- Lower front cover of a delivery robot; it also backs the rubber switch edge that stops the robot on contact.
- Datum: robot's middle, drive axle, floor.
- Body outline above: bow of 800 radius with its front at y -380, flanks at 7°, corners of 45 radius between bow and flanks, half-width 302 at y -205, where the side covers begin.
- A scanner looks out above height 175; nothing may stand higher.
- Switch edge: 24 high, 24 deep, at heights 48 to 72. It must stand 10 beyond the body outline. Its lead enters at x 30, height 60.
- Bottom plate: heights 44 to 48, its edge 20 inside the outline.
- Fixing: four M4 screws come up through the bottom plate, 15 behind the skirt's inner face: two at the bow, at x ±61, and two at the flanks, at y -217.
- Ground clearance at least 40.
- Loads: bumps at walking pace, mop water, disinfectant.
- 200 a year.

The switch edge is 24 mm deep but may stand out only 10 mm, so the skirt's lower part is set back 14 mm. From height 108 to 158 it slopes out again to the body's outline. The top edge turns in by 4 mm and ends at 175, under the scanner's view. The hem is at 44.

It is 3 mm ABS, formed over a raised tool that is drawn along the robot's length. The 7° flanks serve as draft in that direction, so the set-back causes no undercut. The sheet's inner face lies 17 mm inside the outline, which leaves 3 mm to the bottom plate.

In the middle, above the switch edge, a field is raised by 5 mm. The only opening is a drilled 10 mm hole for the lead, hidden behind the rubber. The screws need none: they go into four separate ABS blocks with M4 inserts, each 24 mm wide, 26 mm deep and 16 mm high, which are cemented to the skirt's inner face and stand on the bottom plate.

CAD program (build123d, mm):

```python
"""Front skirt."""

import math
from functools import cache
from build123d import *

FRONT = -380
SIDE = 302
NOSE_R, CORNER_R, FLANK, PILLAR_Y = 800, 45, 7, -205
WALL = 3
HEM_Z, TUCK, TUCK_Z, SLOT_Z = 44, 14, (108, 158), (175, 232)
PAD_X, PAD_RISE = (105, 135), 5
BUMPER_Z = (48, 72)
BUMPER_LEAD_X = 30
BUMPER_HOLE = 10


def tan(a):
    return math.tan(math.radians(a))


def cos(a):
    return math.cos(math.radians(a))


def slab(x, y, z):
    """A box between two values on each axis."""
    return Solid.make_box(x[1] - x[0], y[1] - y[0], z[1] - z[0], Plane((x[0], y[0], z[0])))


def at(point, way):
    """A place at point whose z points along way."""
    return Location(Plane(point, z_dir=way))


def bore(places, d, depth):
    """Round cutters that go depth into the work at each place."""
    return [place * Solid.make_cylinder(d / 2, depth, Plane((0, 0, -depth))) for place in places]


FORE = (0, -1, 0)
WIDE = (-400, 400)


def nose_y(x, inset=0):
    return FRONT + NOSE_R - math.sqrt((NOSE_R - inset) ** 2 - x * x)


def flank_x(y, inset=0):
    return SIDE + (y - PILLAR_Y) * tan(FLANK) - inset / cos(FLANK)


def nose_corner(inset, back=0):
    y = FRONT
    for _ in range(12):
        y = nose_y(flank_x(y, inset), inset) + back
    return flank_x(y, inset), y


def front_plan(inset, end=PILLAR_Y + 25):
    """The bowed front with its two flanks, as far back as end."""
    x, y = nose_corner(inset)
    with BuildSketch() as s:
        with BuildLine():
            ThreePointArc((-x, y), (0, FRONT + inset), (x, y))
            Polyline((x, y), (flank_x(end, inset), end), (-flank_x(end, inset), end), (-x, y))
        make_face()
        fillet(s.vertices().group_by(Axis.Y)[0], CORNER_R - inset)
    return s.sketch


def skirt_rows(o):
    return [(HEM_Z - 15, TUCK + o), (TUCK_Z[0], TUCK + o), (TUCK_Z[1], o), (SLOT_Z[0] - 8 - o / 4, o), (SLOT_Z[0] + 10, 9 + o * 1.25)]


def pad_plan(inset):
    """The raised field in the middle of the front skirt."""
    a, far = PAD_X[0], 2 * PAD_X[1] - PAD_X[0]
    near, out = nose_y(a, inset), nose_y(far, inset + 2 * PAD_RISE)
    with BuildSketch() as s:
        with BuildLine():
            ThreePointArc((-a, near), (0, FRONT + inset), (a, near))
            Polyline((a, near), (far, out), (-far, out), (-a, near))
        make_face()
    return s.sketch


@cache
def front_skirt_body(o):
    pad = pad_plan(TUCK - PAD_RISE + o)
    with BuildPart() as p:
        loft([Pos(0, 0, z) * front_plan(inset) for z, inset in skirt_rows(o)], ruled=True)
        loft([Pos(0, 2 * PAD_RISE, BUMPER_Z[1] - 10) * pad, Pos(0, 0, BUMPER_Z[1] + 16) * pad, Pos(0, 0, TUCK_Z[1]) * pad], ruled=True)
    return p.part


BUMPER_LEAD = (BUMPER_LEAD_X, nose_y(BUMPER_LEAD_X, TUCK), sum(BUMPER_Z) / 2)

with BuildPart() as p:
    add(front_skirt_body(0))
    add(front_skirt_body(WALL), mode=Mode.SUBTRACT)
    add(slab(WIDE, (FRONT - 10, PILLAR_Y), (HEM_Z, SLOT_Z[0])), mode=Mode.INTERSECT)
    add(bore([at(BUMPER_LEAD, FORE) * Pos(0, 0, 2)], BUMPER_HOLE, 8), mode=Mode.SUBTRACT)

result = p.part
```
